We need a wall to close the open back of a vehicle's plastic sensor nose, so that rain and dust stay out of the electronics. Datum: the middle of the deck it stands over; y to the left, z up, in mm.

The wall fixes to the rear of two 30 mm square posts at y ±410.5, with 4.8 mm screws at z 98, 318 and 518. The nose's inner faces are at y ±427. Its roof arches from z 610 at the flanks to 710 in the middle, and the nose must lift off without scraping. Foam stuck to the wall will close a gap of up to 12 mm.

A 32 mm plug passes at y 200, z 568, in a grommet for a 40 mm hole. Two M6 screws of a sensor arm pass at y ±32, z 510; their heads bear on the wall and clamp it against 10 mm sleeves in a bar between the posts. There is no other load beyond its own weight and road shake. 30 a year.

Only the sensor arm's two screws press on this wall, and they squeeze it between head and sleeve without bending it, so it is a flat 2 mm sheet of 5052, laser-cut with no folds. Six screws down the two posts hold it at its sides.

Its outline follows the nose from inside at a distance: 6 mm at the flanks and about 7 to 11 mm under the roof, where the top edge is a single arc rising to z 699. The lower edge stays 4 mm above the deck. So the metal never touches the painted shell when the nose is lifted, and the foam bridges the rest.

The holes are 5.5 mm for the post screws, 6.6 mm for the sensor arm's M6 and 40 mm for the grommet, which closes round the plug and keeps it off the cut edge.

CAD program (build123d, mm):

```python
"""Back panel, drawn flat: x is the brief's y, y is the brief's z plus 582, and z points forward from the rear face."""

from build123d import *

SIDE = 430
SHELL = 3
NOSE_Z = 586
SHOULDER = ((822, SIDE, 1015), (822, 120, 1118))
ROOF_AT = (420, 1297)
CLEAR = {3: 3.4, 4: 4.5, 5: 5.5, 6: 6.6, 8: 9, 10: 10.2, 12: 12.5}
RIVET_NUT_HEAD = 1.5
SHEET = 2
BRACKET = 3
GROMMET = 40
TOWER_TOP = 1185
TOWER_Y = SIDE - SHELL - RIVET_NUT_HEAD - 15
BACK_SCREW_Z = (680, 900, 1100)
BACK_PANEL_Y = SIDE - 9
PUCK_ARM = 40
ARM_PLATE_SCREW = 32
PUCK_ARM_Z = SHOULDER[1][2] - SHELL - BRACKET - PUCK_ARM / 2
BACK_PORT = (200, 1150)
LOW = (Align.CENTER, Align.CENTER, Align.MIN)


def pegs(d, spots, start, end, plane=Plane.XY, mode=Mode.ADD):
    """Cylinders at spots of a plane, from start to end along its normal."""
    with Locations(plane.offset(min(start, end))), Locations(*spots):
        Cylinder(d / 2, abs(end - start), align=LOW, mode=mode)


def holes(d, spots, plane=Plane.XY, start=-2000, end=2000):
    pegs(d, spots, start, end, plane, Mode.SUBTRACT)


def both(y, z):
    return [(y, z), (-y, z)]


y = BACK_PANEL_Y
with BuildPart() as part:
    with BuildSketch():
        with BuildLine():
            Polyline((-y, TOWER_TOP + 2), (-y, NOSE_Z), (y, NOSE_Z), (y, TOWER_TOP + 2))
            ThreePointArc((y, TOWER_TOP + 2), (0, ROOF_AT[1] - 16), (-y, TOWER_TOP + 2))
        make_face()
    extrude(amount=SHEET)
    holes(CLEAR[5], [spot for z in BACK_SCREW_Z for spot in both(TOWER_Y, z)])
    holes(GROMMET, [BACK_PORT])
    holes(CLEAR[6], both(ARM_PLATE_SCREW, PUCK_ARM_Z))

result = part.part
```
